- Job: a gas-tight box behind one ceramic burner plaque. It takes a gas and air mixture from a tube and spreads it over the plaque's back.
- Datum: centre of the plaque, on the joint face where the box meets the gasket; depth runs rearward (mm).
- Plaque: 77.5 wide, 136 high, sealed round its edge by a fibre gasket that must be kept squeezed.
- A front rim, whose pocket for the plaques is 137 high, has a flat flange on the joint face above and below. The two are clamped by 3 mm fasteners at 24 either side and 93 above and below.
- Two identical boxes stand beside it at 78 pitch.
- Mixing tube: 22 outside diameter, enters from below on the centre plane, axis at depth 14.8.
- A heat shield stands at depth 36.5.
- Hot, with combustion moisture; pressure is practically nil.
- 300,000 a year.

A seamless pan can't leak at its corners, so I draw it in two steps from 0.6 mm DC01EK steel, then trim and pierce it. Vitreous enamel, fired after the tube is welded in, stands the heat and moisture. It needs this enamelling grade: plain DC01 can take up hydrogen in firing, which later chips the enamel off.

The pan is 66 × 124 mm inside, which, beyond the 3 mm radius at the flange, leaves a flat land of about 3 mm all round to press the gasket on the plaque's edge. The flange is 77.6 mm wide, so neighbours at 78 mm pitch clear each other by 0.4. It is 200 mm high, to reach the fasteners beyond the plaque. Their holes are 3.3 mm, with room for the enamel.

The tube settles the depth. Its 22.1 mm hole needs a flat wall, and with a 3 mm radius at the flange and 5 mm at the bottom, a 31 mm deep pan is flat from 3 to 26 mm. The hole lies between 3.75 and 25.85. Outside, the pan ends at 31.6 mm, clear of the shield.

The model, in CadQuery:

```python
"""Chamber. The origin is the brief's datum; z is the depth, and +Y points down, toward the mixing tube."""

import cadquery as cq

T_PANEL = 0.6
CELL = 78
PLAQUE = (77.5, 136, 13)
PLAQUE_Y = -60
SQUEEZED = 1.7
JOINT_Y = PLAQUE_Y + PLAQUE[2] + SQUEEZED  # where rim and chambers meet
BURNER_HALF = (130, 100)
CHAMBER = (66, 124, 31)
BURNER_RIVET = (24, 93)
BURNER_RIVET_HOLE = 3.1
TUBE_D = 22
TUBE_Y = -30.5


def facing(y):
    """The XZ plane at y; it extrudes toward -Y, which is up."""
    return cq.Workplane("XZ", origin=(0, y, 0))


def pan_form(size, radius, bottom_r, flange_r, depth, grow):
    """A pan on a wide plate under z = 0, grown on all sides."""
    plate = (
        cq.Workplane("XY", origin=(0, 0, grow))
        .rect(size[0] + 90, size[1] + 110)
        .extrude(-10 - grow)
    )
    bulge = (
        cq.Workplane("XY", origin=(0, 0, grow))
        .rect(size[0] + 2 * grow, size[1] + 2 * grow)
        .extrude(depth)
        .edges("|Z")
        .fillet(radius + grow)
        .faces(">Z")
        .edges()
        .fillet(bottom_r + grow)
    )
    # the edge where the pan meets the plate
    x, y = size[0] / 2 + grow + 1, size[1] / 2 + grow + 1
    foot = cq.selectors.BoxSelector(
        (-x, -y, grow - 0.1), (x, y, grow + 0.1), boundingbox=True
    )
    return plate.union(bulge).edges(foot).fillet(flange_r - grow)


def chamber_form(grow):
    return pan_form(CHAMBER[:2], 12, 5, 3, CHAMBER[2], grow)


width = CELL - 0.4

blank = (
    cq.Workplane("XY")
    .box(width, 2 * BURNER_HALF[1], 40, centered=(True, True, False))
    .edges("|Z")
    .fillet(4)
)

rivets = (
    cq.Workplane("XY", origin=(0, 0, -1))
    .rarray(2 * BURNER_RIVET[0], 2 * BURNER_RIVET[1], 2, 2)
    .circle(BURNER_RIVET_HOLE / 2 + 0.1)  # room for the enamel
    .extrude(3)
)
mouth = (
    facing(CHAMBER[1] / 2 + 3)
    .center(0, TUBE_Y - JOINT_Y)
    .circle(TUBE_D / 2 + 0.05)
    .extrude(6)
)

pan = (
    chamber_form(T_PANEL)
    .cut(chamber_form(0))
    .intersect(blank)
    .cut(rivets)
    .cut(mouth)
)

result = pan
```
